This circuit board shares out battery current inside an arm-worn controller. It lies between a computer and a screen, parts toward the computer. Seen from the parts side, the datum is a corner; mm.
- Four M2.5 standoffs, 11 high, at x 3.5 and 61.5, y 3.5 and 52.5.
- The computer's pins: 2 rows of 6 at 2.54 pitch, centred at (14.7, 52.5).
- The screen's socket passes through at x 24.9 to 57.9, y 50 to 55.
- A ledge of the case stands at x above 63.5, y 11 to 45; the board is lowered past it.
- Three servo leads plug in from the edge y = 0. Their sockets are 7.9 wide, with three pins at 2 pitch, 6.25 behind the mouth.
- The battery's supply lead and a signal lead plug in from the same edge, at x 50 and 10.7. Their sockets are 12 and 6 wide and are soldered to the board's face, with no pins through it.
- Two soldered wires of 1.4 outside lead 5 V away.

The case is 56.8 wide inside. Servo current reaches 3.6 A. Indoors; 20 a year.

The standoffs and the case leave a rectangle of 65 x 56 mm, 0.4 mm clear of each side wall. The board is 1.6 mm FR4, routed and drilled by a board maker, with corners of 3 mm.

Two notches come out of it. One, 33.8 mm long, clears the screen's socket by 0.2 mm or more. The other, 3 mm deep and 38 mm long, lets the board pass the case's ledge with 1.5 mm to spare. Their inner corners have a 1 mm radius, which a router can cut.

The screw holes are 2.7 mm. Twelve holes of 1 mm take the socket strip for the computer's pins. The servo sockets stand side by side at 9 mm spacing, which leaves 1.1 mm between them, and their nine pin holes are 0.75 mm. The two 5 V wires get holes of 1.15 mm, well inside the board.

The model, in FreeCAD:

```python
"""Power board."""

import FreeCAD as App
import Part
from FreeCAD import Vector

PI_W = 56
HAT_L = 65
HAT_T = 1.6
PI_HOLES, PI_HOLE_D = [(x, y) for x in (3.5, 61.5) for y in (3.5, 52.5)], 2.7  # the HAT standard's 58 x 49
GPIO = (32.5, 52.5)
PITCH = 2.54
HAT_GPIO = (HAT_L - GPIO[0] - 7 * PITCH, GPIO[1])  # the screen takes pins 1 to 26, the power board 29 to 40
HAT_NOTCHES = [((24.4, 58.2), (49.3, PI_W)), ((62, HAT_L), (9, 47))]  # round the screen's socket and its front ledge
HAT_CORNER, NOTCH_R = 3, 1
PLUGS = {"Servo": (3, 2, 7.9, 7.6, 4.8, 6.25), "Signal": (4, 1, 6, 4.25, 2.9, 0), "Supply": (4, 2, 12, 7.6, 2, 0), "Battery": (2, 5, 10.2, 12.4, 5.2, 0)}
PIN_HOLES = {"Servo": 0.75, "Header": 1, "Wire": 1.15}
SOCKETS = {"signal": ("Signal", 10.7, 0.8), "thumb": ("Servo", 19.2, 0), "finger": ("Servo", 28.2, 0), "wrist": ("Servo", 37.2, 0),
           "supply": ("Supply", 50, 0.8)}  # kind, and the middle of its mouth on the board
FEED_HOLES = [(31, 43.6), (31, 39)]  # plus and minus of the computer's 5 V lead


def socket_pins(kind):
    ways, pitch, _, _, _, behind = PLUGS[kind]
    return [((k - (ways - 1) / 2) * pitch, behind) for k in range(ways) if behind]


def upright_edges(shape):
    return [e for e in shape.Edges if e.BoundBox.ZLength > HAT_T / 2]


def board_outline():
    shape = Part.makeBox(HAT_L, PI_W, HAT_T)
    shape = shape.makeFillet(HAT_CORNER, upright_edges(shape))
    for x, y in HAT_NOTCHES:
        shape = shape.cut(Part.makeBox(x[1] - x[0], y[1] - y[0], HAT_T, Vector(x[0], y[0], 0)))
    corners = [e for e in upright_edges(shape)
               if any(round(e.CenterOfMass.x, 1) in x and round(e.CenterOfMass.y, 1) in y for x, y in HAT_NOTCHES)]
    return shape.makeFillet(NOTCH_R, corners)


def drill(place, diameter):
    return Part.makeCylinder(diameter / 2, HAT_T + 2, Vector(place[0], place[1], -1))


holes = [((at + x, y), kind) for kind, at, _ in SOCKETS.values() for x, y in socket_pins(kind)] + [(place, "Wire") for place in FEED_HOLES]
holes += [((HAT_GPIO[0] + (i - 2.5) * PITCH, HAT_GPIO[1] + (j - 0.5) * PITCH), "Header") for i in range(6) for j in range(2)]

drills = [drill(place, PI_HOLE_D) for place in PI_HOLES]
drills += [drill(place, PIN_HOLES[kind]) for place, kind in holes]
board = board_outline().cut(drills)

result = board
Part.show(result)
```
